- Needed: 4,000 a year, two under each scale platform, to carry it down to its four knife bearings.
- Datum: the platform's underside, at mid-length. The rail is welded to it, inside skirts 376 mm apart.
- The bearing lines lie 143 mm to each end: 86 mm down at the column's end, 57 mm down at the other.
- Each bearing is a plate 24 mm wide and 4 mm thick on the rail's outer face, held by two 4 mm rivets, 19 and 31 mm above its line.
- The knives run across under the rail, edges up at those lines.
- Cross ribs, 20 mm deep, meet the inner face.
- Beyond 161 mm from the middle, a fixed deck lies 25 mm down.
- Worst load: 1,500 N on one bearing.

One flat plate can stiffen the platform and reach both bearing heights, so I cut the rail with its two legs from 3 mm S235. No joint between leg and rail can then shift a bearing. The same shape serves both sides.

The rail is 350 mm long and 22 mm deep, which covers the ribs' ends and stays 3 mm above the deck. The legs are 24 mm wide, like the bearings, and stop 5 mm above the bearing lines so that the knives pass underneath.

The bearing's middle lies 3.5 mm outside the rail's. At a 4.2 mm rivet hole that gives 1,500 / 59 + 1,500 x 3.5 / 29.7 = about 200 MPa, close to the steel's 235 MPa. It ignores the help of the riveted bearing, and applies only with the full weight on one corner. Corners are rounded to 5 mm.

The model, in OpenSCAD:

```openscad
// Platform rail.

$fn = 96;

BASE_T = 2;
PLATFORM_Y = 287;
PLATFORM_Z = 112;
RAIL_L = 350;
RAIL_H = 22;
RAIL_T = 3;
BEARING_W = 24;
BEARING_RIVETS = [19, 31];
BEARING_HOLE = 4.2;
LONG_Y = 460;
LONG_Z = 53;
SHORT_Z = 24;
LOAD_ARM = 30;
CENTRE_ARM = LONG_Y - PLATFORM_Y;
SHORT_Y = PLATFORM_Y - CENTRE_ARM;

LOAD_EDGES = [[SHORT_Y + LOAD_ARM, SHORT_Z], [LONG_Y - LOAD_ARM, LONG_Z]];
PAN_Z = PLATFORM_Z - BASE_T;
FILLET_R = 5;
eps = 1;

legs = [for (e = LOAD_EDGES) [e[0] - PLATFORM_Y, e[1] - PAN_Z]];

// Rail and legs, running past the top edge by the given height.
module blank(above) {
    translate([-RAIL_L / 2, -RAIL_H])
        square([RAIL_L, RAIL_H + above]);
    for (leg = legs)
        translate([leg[0] - BEARING_W / 2, leg[1] + 5])
            square([BEARING_W, -(leg[1] + 5)]);
}

module profile() {
    difference() {
        // Round the inner and outer corners alike.
        offset(r = FILLET_R)
            offset(r = -2 * FILLET_R)
                offset(delta = FILLET_R)
                    blank(2 * FILLET_R);

        // Trim to the top edge, which keeps its corners sharp.
        translate([-RAIL_L / 2 - eps, 0])
            square([RAIL_L + 2 * eps, 2 * FILLET_R + eps]);

        for (leg = legs, up = BEARING_RIVETS)
            translate([leg[0], leg[1] + up])
                circle(d = BEARING_HOLE);
    }
}

module rail() {
    linear_extrude(height = RAIL_T, center = true)
        profile();
}

rail();
```
